This is the rear support of a bench stand for a glider. Heights are from the bench, widths from the centre line, lengths aft from the support's front face.

It holds a round tail tube, 72 mm across, axis level at 209 mm, on a 4 mm foam pad. Fins grow from the tube just behind. The lower one's stub leaves the tube at 44 mm and comes down to 162 mm by length 60. The side ones' undersides are at 200 mm high by length 60, close to the tube.

Two slotted aluminium rails, 25.4 mm square, come in from the front, centred 96.3 mm to each side and 16 mm up, and end at 43.3 mm. M4 set screws 8 mm from the front face grip nuts in their outer slots.

The glider rests about 8 N here, and an elastic band must be able to hold it down. Indoor use. Fifty a year, at low cost.

The load is small, so stiffness, print time and clearance to the fins decide the shape. It is an open frame 60 mm thick and 224 mm wide at the foot: a post, two sloping sides and two braces, all 9 mm ribs. The ribs are hollow with a 1.2 mm skin, and their hollows end in a gable that prints without support.

The saddle has a radius of 39.7 mm, which grips the tube lightly through the pad. Its horns stop at 196.5 mm, about 3 mm under the side fins. A notch 18 mm wide and 22 long, with its floor at 159 mm, clears the lower stub.

Each rail slides into a closed socket, and its set screw passes through the outer wall. A lug on each side, 8 mm proud, takes the hold-down band.

PETG is cheap and tough enough for a workshop. Printed on its front face, the lugs start on the bed and need no support; the ends of the rail sockets are bridged.

CAD program (build123d, mm):

```python
"""Rear cradle."""

import math
from build123d import *

ADD = Mode.ADD
CUT = Mode.SUBTRACT
AXIS_Z = 209
TAIL_R = 36
FIN_ROOT = 55
CRADLE_T, CRADLE_HALF, CRADLE_FOOT, CRADLE_RIB, SADDLE_RIM, SADDLE_DEPTH, RAIL_RIM = 60, 112, 29, 9, 6, 22, 4
CRADLE_SKIN, CELL_END = 1.2, 11.5  # the ribs are printed hollow, and solid this far from where they meet
PAD_T, HORN_LAND, WINDOW_R = 4, 2, 1
REAR_CRADLE = dict(x=867, r=TAIL_R - 0.3, centre=AXIS_Z, top=196.5, brace=92, socket=-1)
HOOK_DROP, HOOK_H, HOOK_OUT, HOOK_L, HOOK_RAMP = 21, 10, 8, 20, 10
KEEL_NOTCH = (22, 18, AXIS_Z - FIN_ROOT + 5)  # length, width and floor of the room for the lower fin's stub
RAIL, RAIL_L, RAIL_X, RAIL_Y, RAIL_Z = 25.4, 609.6, 300.7, 96.3, 16  # 1010 slotted profile, 24 inches
RAIL_SCREW_IN = 8


def facing(at, normal, x=None):
    """A place whose z axis is the normal."""
    return Location(Plane(at, x_dir=x, z_dir=normal))


def rounds(places, d, top, bottom, mode=ADD):
    """A boss, or with CUT a hole, on the z axis of each place."""
    with Locations(*[(p if isinstance(p, Location) else Pos(*p)) * Pos(0, 0, (top + bottom) / 2) for p in places]):
        Cylinder(d / 2, abs(top - bottom), mode=mode)


def block(x, y, z, mode=ADD):
    with Locations((sum(x) / 2, sum(y) / 2, sum(z) / 2)):
        Box(abs(x[1] - x[0]), abs(y[1] - y[0]), abs(z[1] - z[0]), mode=mode)


def shape(points, r=0.0, inset=0.0):
    """A flat outline with rounded corners."""
    area = sum(a[0] * b[1] - b[0] * a[1] for a, b in zip(points, [*points[1:], points[0]]))
    with BuildSketch() as sketch:
        Polygon(*(points if area > 0 else points[::-1]), align=None)
        if inset:
            offset(amount=-inset, kind=Kind.INTERSECTION)
        if r:
            fillet(sketch.vertices(), max(r - inset, 1))
    return sketch.sketch


def prism(sketch, axis, span):
    """The sketch drawn out along an axis; it lies in y z for "x", in x z for "y", in x y for "z"."""
    plane = {"x": Plane.YZ.offset(span[0]), "y": Plane.XZ.offset(-span[0]), "z": Plane.XY.offset(span[0])}[axis]
    way = Vector(*[span[1] - span[0] if a == axis else 0 for a in "xyz"])
    return [Solid.extrude(plane * face, way) for face in sketch.faces()]


def mirrored(half):
    return [*half, *[(-u, v) for u, v in half[::-1]]]


rail_screw_x = lambda cradle: CRADLE_T / 2 + cradle["socket"] * (CRADLE_T / 2 - RAIL_SCREW_IN)


def saddle_half(cradle):
    return math.sqrt((cradle["r"] + PAD_T) ** 2 - (cradle["centre"] - cradle["top"]) ** 2)


def cradle_flank(cradle, z):
    return CRADLE_HALF + (saddle_half(cradle) + HORN_LAND - CRADLE_HALF) * (z - CRADLE_FOOT) / (cradle["top"] - CRADLE_FOOT)


def cradle_section(cradle):
    """Frame, post and two braces."""
    top, saddle = cradle["top"], cradle["r"] + PAD_T
    outline = mirrored([(CRADLE_HALF, 0), (CRADLE_HALF, CRADLE_FOOT), (cradle_flank(cradle, top), top)])
    with BuildSketch() as windows:
        add(shape(outline, inset=CRADLE_RIB))
        with Locations((0, cradle["centre"])):
            Circle(saddle + SADDLE_RIM, mode=CUT)
        with Locations((0, top)):
            Rectangle(2 * CRADLE_HALF, 2 * SADDLE_DEPTH, mode=CUT)
        Rectangle(CRADLE_RIB, 2 * top, mode=CUT)
        for side in (-1, 1):
            SlotCenterPoint((0, CRADLE_RIB / 2), (side * cradle_flank(cradle, cradle["brace"]), cradle["brace"]), CRADLE_RIB, mode=CUT)
            with Locations((side * RAIL_Y, RAIL_Z)):
                Rectangle(RAIL + 2 * RAIL_RIM, RAIL + 2 * RAIL_RIM, mode=CUT)
        fillet(windows.vertices(), WINDOW_R)
    with BuildSketch() as section:
        add(shape(outline))
        with Locations((0, cradle["centre"])):
            Circle(saddle, mode=CUT)
        add(windows.sketch, mode=CUT)
    return section.sketch


def rib_cell(start, end, short=0.0):
    """The hollow along a rib between two points (y, z), gabled so that it prints without support."""
    half, roof, run = CRADLE_RIB / 2 - CRADLE_SKIN, CRADLE_T - CRADLE_SKIN, Vector(0, *end) - Vector(0, *start)
    gable = shape([(CRADLE_SKIN, -half), (roof - half, -half), (roof, -half / 4), (roof, half / 4), (roof - half, half), (CRADLE_SKIN, half)])
    add(facing((0, *start), run, (1, 0, 0)) * prism(gable, "z", (short, run.length - short))[0], mode=CUT)


cradle = REAR_CRADLE

top = cradle["top"]
with BuildPart() as part:
    add(prism(cradle_section(cradle), "x", (0, CRADLE_T)))
    for side in (-1, 1):
        y, z = cradle_flank(cradle, top - HOOK_DROP - HOOK_H / 2), top - HOOK_DROP - HOOK_H / 2  # lugs for a hold-down band
        lug = [(0, y - 3), (HOOK_L + HOOK_RAMP + 3, y - 3), (HOOK_L, y + HOOK_OUT), (0, y + HOOK_OUT)]
        add(prism(shape([(x, side * u) for x, u in lug]), "z", (z - HOOK_H / 2, z + HOOK_H / 2)))
        half = RAIL / 2 + 0.15
        block((RAIL_X - cradle["x"] - 0.2, RAIL_X + RAIL_L - cradle["x"] + 0.2), (side * RAIL_Y - half, side * RAIL_Y + half), (RAIL_Z - half, RAIL_Z + half), CUT)
        rounds([facing((rail_screw_x(cradle), side * CRADLE_HALF, RAIL_Z), (0, side, 0))], 4.3, 1, -5, CUT)
    if cradle is REAR_CRADLE:
        block((CRADLE_T - KEEL_NOTCH[0], CRADLE_T), (-KEEL_NOTCH[1] / 2, KEEL_NOTCH[1] / 2), (KEEL_NOTCH[2], top), CUT)
    socket, inward = RAIL / 2 + RAIL_RIM, CRADLE_RIB / 2 * math.hypot(1, cradle_flank(cradle, 1) - cradle_flank(cradle, 0))
    rib_cell((socket - RAIL_Y, CRADLE_RIB / 2), (RAIL_Y - socket, CRADLE_RIB / 2))
    rib_cell((0, CRADLE_RIB), (0, cradle["centre"] - cradle["r"] - PAD_T - CELL_END))
    for side in (-1, 1):
        rib_cell(*[(side * (cradle_flank(cradle, z) - inward), z) for z in (RAIL_Z + socket, top - CELL_END)])
        rib_cell((0, CRADLE_RIB / 2), (side * cradle_flank(cradle, cradle["brace"]), cradle["brace"]), CELL_END)

result = part.part
```
